The front half of a robot's head needs a white cover from a seam 708 mm above the floor up to the crown at 1078 mm. Its outline must continue the body below and the rear half behind the middle plane: a cylinder of 181 mm radius, and a dome of the same radius centred 897 mm up. It carries a bonded black face, a ball skin of 144 mm inside radius centred 13 mm ahead of the axis and 901 mm up, with two eyes lit from behind, and a bonded screen housing 198 mm wide at 805 mm, whose 165 × 105 mm display reaches inward. A microphone 68 mm long listens at 1050 mm, and one M3 screw a side holds the cover, 19 mm ahead of the middle and 899 mm up. A strip 24 mm high, bonded behind the seam at 708 mm, joins it to the body's front cover and keeps it from swinging about these two screws. 300 a year, without a large injection mould.

I form it from ABS sheet with a 3 mm wall over a single tool and rout the openings. It leaves the tool forward, and that governs the shape.

The face sits in a recess cut into the dome. Its floor is a ledge at about 900 mm that falls 3° toward the front, and its back is an arch that leans back 11°, so both have draft. The inner corner has a 24 mm radius and the arch's rim 8 mm, to let the sheet flow.

From this recess bulges a ball of 143.9 mm radius, on which the face is bonded with 0.1 mm for the glue. An opening of 124 mm radius, cut off below 920 mm, lets the leads of the eyes through and leaves a band round its arc for the bond.

The display's back needs an opening 184 mm wide from 751 to 862 mm. The microphone gets a slot of 60 × 3 mm, and the side screws get 3.4 mm holes.

The part in build123d (millimetres):

```python
"""Hood."""

import functools
import math
from build123d import *

HEIGHT = 1078
WALL = 3
SEAM = 0.5  # each cover stops this short of its seam
BASE_R, BUMPER_R, HEAD_R = 187, 199, 181
BAND_Z, NECKLINE_Z = 302, 708  # seams
DOME_Z = HEIGHT - HEAD_R
OPENING_R = 10
POD_WINDOW = (184, 751, 862, 6)
LEDGE_Z, LEDGE_SLOPE = 898, 3
ARCH_Y, ARCH_LEAN, ARCH_FILLET, RIM_FILLET = -57, 11, 24, 8
FACE_Y = -13
FACE_Z = 901
FACE_R = 146
FACE_WALL = 2
GLUE = 0.1
FACE_WINDOW_R, FACE_WINDOW_Z = 124, 920
MIC_Z, MIC_W, MIC_H = 1050, 60, 3
MIC_SLOT = (MIC_W, MIC_Z - MIC_H / 2, MIC_Z + MIC_H / 2)
EAR_Z = 899
EAR_X = 191
FRONT_TABS = (-84, 84)
CLEAR = {3: 3.4, 4: 4.5, 5: 5.5, 6: 6.6}
LOW = (Align.CENTER, Align.CENTER, Align.MIN)
HIGH = (Align.CENTER, Align.CENTER, Align.MAX)
FRONT = Plane.XZ  # sketches seen from the front; its normal is -y


def sin(a):
    return math.sin(math.radians(a))


def cos(a):
    return math.cos(math.radians(a))


def tan(a):
    return math.tan(math.radians(a))


def body_r(z):
    """Outside radius of the tapered body."""
    return BASE_R - (BASE_R - HEAD_R) * (z - BAND_Z) / (NECKLINE_Z - BAND_Z)


def radial(r, angle, z):
    """A place on a round wall, its z pointing outward and its y up."""
    return Rot(0, 0, angle) * Pos(0, -r, z) * Rot(90, 0, 0)


def bore(d, depth, places, tip=False):
    """Holes that run along -z of each place, in the part in hand; tip: they end in the drill's point."""
    with Locations(*places):
        Cylinder(d / 2, depth, align=HIGH, mode=Mode.SUBTRACT)
    if tip:
        with Locations(*[p * Pos(0, 0, -depth) for p in places]):
            Cone(0, d / 2, d / 2 / tan(59), align=HIGH, mode=Mode.SUBTRACT)


def outline(points, radii=None, plane=Plane.XY):
    """A polygon with the corners that radii names, by number, rounded."""
    with BuildSketch(plane) as sketch:
        with BuildLine():
            Polyline(*points, close=True)
        make_face()
        for k, r in (radii or {}).items():
            fillet(sketch.vertices().sort_by_distance((*points[k], 0))[0], r)
    return sketch.sketch


def shifted(points, by):
    """An open polyline moved to its left by that distance."""
    ways = [(Vector(b) - Vector(a)).normalized() for a, b in zip(points, points[1:])]
    sides = [Vector(-w.Y, w.X) for w in ways]
    pairs = zip([sides[0], *sides], [*sides, sides[-1]])
    return [tuple(Vector(p) + (m + n) * (by / (1 + m.dot(n))))[:2] for p, (m, n) in zip(points, pairs)]


@functools.cache
def head_form(inset, tapered=False):
    """The dome on its cylinder; tapered: with the body below."""
    r, low = HEAD_R - inset, BAND_Z - 20 if tapered else NECKLINE_Z - 20
    side = [(body_r(low) - inset, low), (r, NECKLINE_Z)] if tapered else [(r, low)]
    with BuildPart() as form:
        with BuildSketch(Plane.YZ):
            with BuildLine():
                Polyline((0, DOME_Z + r), (0, low), *side, (r, DOME_Z))
                CenterArc((0, DOME_Z), r, 0, 90)
            make_face()
        revolve(axis=Axis.Z)
    return form.part


def notch_line(by):
    """Ledge and arch seen from the side, moved into the head by that distance."""
    corner = (ARCH_Y, LEDGE_Z + (HEAD_R + ARCH_Y) * tan(LEDGE_SLOPE))
    ledge = (corner[0] - 160 * cos(LEDGE_SLOPE), corner[1] - 160 * sin(LEDGE_SLOPE))
    arch = (corner[0] + 200 * sin(ARCH_LEAN), corner[1] + 200 * cos(ARCH_LEAN))
    return shifted([ledge, corner, arch], -by)


@functools.cache
def hood_form(inset):
    """The head with the arch and ledge cut back, and the ball that carries the face."""
    ledge, corner, arch = notch_line(inset)
    with BuildPart() as form:
        add(head_form(inset))
        extrude(outline([ledge, corner, arch, (ledge[0], arch[1])], {1: ARCH_FILLET + inset}, Plane.YZ), BUMPER_R, both=True, mode=Mode.SUBTRACT)
        fillet([e for e in form.edges(Select.LAST) if sum(e in f.edges() for f in form.faces() if f.geom_type == GeomType.SPHERE) == 1 and e.center().Y < -5], RIM_FILLET - inset)
        with Locations((0, FACE_Y, FACE_Z)):
            Sphere(FACE_R - FACE_WALL - GLUE - inset, rotation=(0, 0, 90))
    return form.part


def half_cover(outer, inner, z0, z1, side, gap=SEAM):
    """The wall between two forms, from z0 to z1: the front half (-1) or the rear half (1)."""
    add(outer)
    add(inner, mode=Mode.SUBTRACT)
    with Locations((0, side * (gap + BUMPER_R), z0)):
        Box(3 * BUMPER_R, 2 * BUMPER_R, z1 - z0, align=LOW, mode=Mode.INTERSECT)


def opening(w, z0, z1, r=OPENING_R):
    with BuildSketch(FRONT, mode=Mode.PRIVATE) as sketch:
        with Locations((0, (z0 + z1) / 2)):
            RectangleRounded(w, z1 - z0, r) if 2 * r < z1 - z0 else SlotOverall(w, z1 - z0)
    return sketch.sketch


def window(size, side):
    """A routed opening in the front (-1) or rear (1) of the part in hand."""
    extrude(opening(*size), -side * (BUMPER_R + 10), mode=Mode.SUBTRACT)


EARS = [radial(EAR_X, a, EAR_Z) for a in (90, -90)]
EAR_HOLE_X = round(HEAD_R * cos(FRONT_TABS[1]))
EAR_SCREWS = [ear * Pos(x, 0, 0) for ear in EARS for x in (-EAR_HOLE_X, EAR_HOLE_X)]


def face_window():
    with BuildSketch(FRONT) as sketch:
        with Locations((0, FACE_Z)):
            Circle(FACE_WINDOW_R)
        split(bisect_by=Plane.XZ.offset(-FACE_WINDOW_Z), keep=Keep.BOTTOM)
        fillet(sketch.vertices(), OPENING_R)
    return sketch.sketch


with BuildPart() as part:
    half_cover(hood_form(0), hood_form(WALL), NECKLINE_Z + SEAM, HEIGHT + 1, -1)
    window(POD_WINDOW, -1)
    extrude(face_window(), BUMPER_R, mode=Mode.SUBTRACT)
    window(MIC_SLOT, -1)
    bore(CLEAR[3], 20, EAR_SCREWS)

result = part.part
```
